A telescoping hand-truck leg needs a guide where its middle tube leaves the outer one. The datum is the outer tube's mouth.

- Outer tube: 28 x 20 mm outside with 9 mm corners, bore 26.4 x 18.4 mm.
- Moving tube: 24 x 16 mm with 7 mm corners, painted steel.
- A crossbar fitted afterwards has a lip 2 mm above the mouth, with a 25 x 17 mm opening and a notch 6 mm wide for the lock pin. On its way down, a barb 5.2 mm wide passes the middle of each flat, reaching in to 9.2 mm from the tube's centre.
- A 4.8 mm lock pin sticks out of one narrow edge of the moving tube, as far as the outer tube's wall or beyond, and must travel out past the guide.
- Side load: 250 N fore and aft.
- No upkeep, in rain and dust. 200,000 a year.

Painted steel has to slide here without upkeep, so the guide is moulded in acetal. It reaches 12 mm into the tube and has a 2 mm flange that sits on the tube's rim. The crossbar's lip shuts the flange in, so the sleeve needs no fastening of its own.

The bore is 0.3 mm clear of the moving tube at the foot and 0.2 mm at the top, a taper that lets the mould's core out. Over a flat 10 mm wide and 14 mm long, 250 N makes 1.8 MPa.

A slit 6.0 to 6.4 mm wide runs right through one narrow side, flange included, so the 4.8 mm lock pin can pass while it sticks out. Two notches in the flange, 5.8 mm wide, let the crossbar's barbs go by.

The mould parts at the flange's face and needs no slide.

The part in OpenSCAD (millimetres):

```openscad
// Outer sleeve. Shut in under the crossbar's lip, and slit right through for the lock pin to pass

$fn = 96;

DRAFT = 0.75;
SEAT_DRAFT = 0.55;
OUTER = [28, 20, 9];
MIDDLE = [24, 16, 7];
TUBE_WALL = 0.8;  // of the outer tube
SLEEVE_L = 12;
FLANGE = 2;
BARB = 0.8;
BARB_W = 5.2;
PIN_D = 5;
eps = 0.01;

// A length of a rounded section, made smaller all round by inset.
// It narrows from z0 to z1 by the taper angle.
module bar(size, z0, z1, inset = 0, taper = 0) {
    l = abs(z1 - z0);
    r = size[2] - inset;
    r_end = r - l * tan(taper);
    up = z1 > z0;
    translate([0, 0, min(z0, z1)])
        hull()
            for (x = [-1, 1], y = [-1, 1])
                translate([x * (size[0] / 2 - size[2]), y * (size[1] / 2 - size[2]), 0])
                    cylinder(h = l, r1 = up ? r : r_end, r2 = up ? r_end : r);
}

// A slit guide bush, origin at the tube's mouth
module sleeve() {
    bar(OUTER, eps, -SLEEVE_L, TUBE_WALL + 0.02, DRAFT);
    bar([27.1, 19.6, 8.8], FLANGE, 0, 0, 2);
}

slit_l = MIDDLE[0] / 2 + 3.5;

module slit() {
    w = (PIN_D + 1.4) / 2;
    z0 = -SLEEVE_L - eps;
    z1 = FLANGE + eps;
    w_end = w - (z1 - z0) * tan(DRAFT);
    translate([-slit_l, 0, 0])
        rotate([90, 0, 90])
            linear_extrude(slit_l)
                polygon([[-w, z0], [w, z0], [w_end, z1], [-w_end, z1]]);
}

module core() {
    bar(MIDDLE, -SLEEVE_L - eps, FLANGE + eps, -0.32, SEAT_DRAFT);
    slit();
}

// the crossbar's barbs pass these notches
notch_y = OUTER[1] / 2 + 1 - BARB;

module notches() {
    for (y = [-notch_y, notch_y])
        translate([0, y, FLANGE / 2])
            cube([BARB_W + 0.6, 2, FLANGE + 2 * eps], center = true);
}

difference() {
    sleeve();
    core();
    notches();
}
```
